Inside a laser cleaning head, a field lens of 55 g has to stand upright in front of the scanning mirrors, with its axis 17 above a milled pad. The lens has a thread M30x1, 8 long, behind a shoulder 33 across, and the mirrors' block ends 10 behind that shoulder; the pad is 54 wide, reaching 28 to one side of the axis and 26 to the other, the lid is 49 above it, and from below two countersunk M4 screws come through the floor, 18.5 to each side of the axis. Stray 1064 nm light strikes it, the head is knocked about in hand use, and 500 are needed a year.

A flat plate with one large thread is enough, milled from 6061 bar; 500 a year don't pay for a die. Black anodising cuts down reflections of visible light, and protects the surface. With the usual organic dye, though, it would still throw back much of the stray light at 1064 nm. The plate therefore gets an inorganic black, coloured with metal salts, which stays dark there. The note at the head of the program names that black, and the drawing must repeat it, since a plain "black anodised" would usually bring the dye.

The plate is 8 thick, as long as the lens's thread, and leaves 2 to the mirrors' block. It is 46 wide, so it stands wholly on the pad, and 35 high. The low axis sets the tightest place: under the M30 thread only 2 mm of metal is left. That will do, since the lens is light and the feet carry the load at the sides, where the plate has 8 mm beside the thread.

The two M4 threads go up from the underside, 10.5 deep. With their drilled ends they still pass the lens's thread by more than 2 mm. The lens thread's axis is cut parallel to the foot, and the face that the lens's shoulder seats on is square to both, so the lens stands upright without adjustment.

CAD program (build123d, mm):

```python
"""Lens holder. x runs along the beam and z up, from an origin outside the part: the pad is at z = 7, the lens's axis at y = 0, z = 24,
and the plate reaches from x = 316, toward the mirrors, to the lens's shoulder at x = 324.
Finish: anodised in an inorganic black, coloured with metal salts and not with organic dye, to stay dark at 1064 nm."""

import math
from dataclasses import dataclass
from build123d import *

DRAFT = 1.5
PITCH = {2: 0.4, 2.5: 0.45, 3: 0.5, 4: 0.7, 5: 0.8, 6: 1, 8: 1, 12: 1, 30: 1}
DRILL_POINT = 140
BENCH_Z = 7
LENS_Z = 24
HOLDER_X = 316
HOLDER = (8, 46, 42)
LENS_THREAD = 30


def lean(height, degrees=DRAFT):
    return height * math.tan(math.radians(degrees))


def outline(points, plane=Plane.XY, radius=0):
    """A sketch of a polygon, its corners rounded."""
    turning = sum(a[0] * b[1] - a[1] * b[0] for a, b in zip(points, [*points[1:], points[0]]))
    with BuildSketch(plane) as sketch:
        Polygon(*(points if turning > 0 else points[::-1]), align=None)
        if radius:
            fillet(sketch.vertices(), radius)
    return sketch.sketch


def oblong(x0, x1, y0, y1, plane=Plane.XY, radius=0):
    return outline([(x0, y0), (x1, y0), (x1, y1), (x0, y1)], plane, radius)


@dataclass
class Holes:
    """Like holes. Each mouth is a plane that looks out of the metal; a tapped hole's d is its thread."""

    name: str
    mouths: list
    d: float
    depth: float
    through: bool = False
    tapped: bool = False
    reamed: bool = False
    counterbore: tuple = None  # across, deep
    countersink: float = 0

    core = property(lambda h: round(h.d - PITCH[h.d], 2) if h.tapped else h.d - 0.2 * h.reamed)
    drilled = property(lambda h: h.depth + (0 if h.through else 1.6 * PITCH[h.d] if h.tapped else 0.6 * h.reamed))

    def section(self):
        wall = [(self.d / 2, 0), (self.d / 2, -self.depth)]
        if self.counterbore:
            across, deep = self.counterbore
            wall[:1] = [(across / 2, 0), (across / 2, -deep), (self.d / 2, -deep)]
        if self.countersink:
            wall[:1] = [(self.countersink / 2, 0), (self.d / 2, (self.d - self.countersink) / 2)]
        if self.drilled > self.depth:
            wall += [(self.core / 2, -self.depth), (self.core / 2, -self.drilled)]
        point = 0 if self.through else lean(self.core / 2, 90 - DRILL_POINT / 2)
        return [(0, 0), *wall, (0, -self.drilled - point)]

    def seats(self):
        """Where the screws' heads bear."""
        return [mouth.offset(-self.counterbore[1] if self.counterbore else 0).location for mouth in self.mouths]


def mouths(z, spots, way=1):
    return [Plane((x, y, z), x_dir=(1, 0, 0), z_dir=(0, 0, way)) for x, y in spots]


def end_mouths(x, spots, way):
    return [Plane((x, y, z), x_dir=(0, 1, 0), z_dir=(way, 0, 0)) for y, z in spots]


def drill(*patterns):
    """Cuts holes into the piece being built."""
    for holes in patterns:
        bit = revolve(outline(holes.section(), Plane.XZ), Axis.Z, mode=Mode.PRIVATE)
        add([mouth.location * bit for mouth in holes.mouths], mode=Mode.SUBTRACT, clean=False)


HOLDER_FEET = [(HOLDER_X + HOLDER[0] / 2, y) for y in (-18.5, 18.5)]


def feet_holes(spots):
    return Holes("feet", mouths(BENCH_Z, spots, -1), 4, 10.5, tapped=True)


def holder_outline():
    _, width, top = HOLDER
    return oblong(-width / 2, width / 2, BENCH_Z, top, Plane.YZ.offset(HOLDER_X), 1)


def holder_holes():
    return Holes("lens thread", end_mouths(HOLDER_X + HOLDER[0], [(0, LENS_Z)], 1), LENS_THREAD, HOLDER[0], through=True,
                 tapped=True), feet_holes(HOLDER_FEET)


def point(frame, *local):
    return [round(v, 3) for v in (frame * Pos(*local)).position]


with BuildPart() as holder:
    extrude(holder_outline(), HOLDER[0])
    drill(*holder_holes())

result = holder.part
```
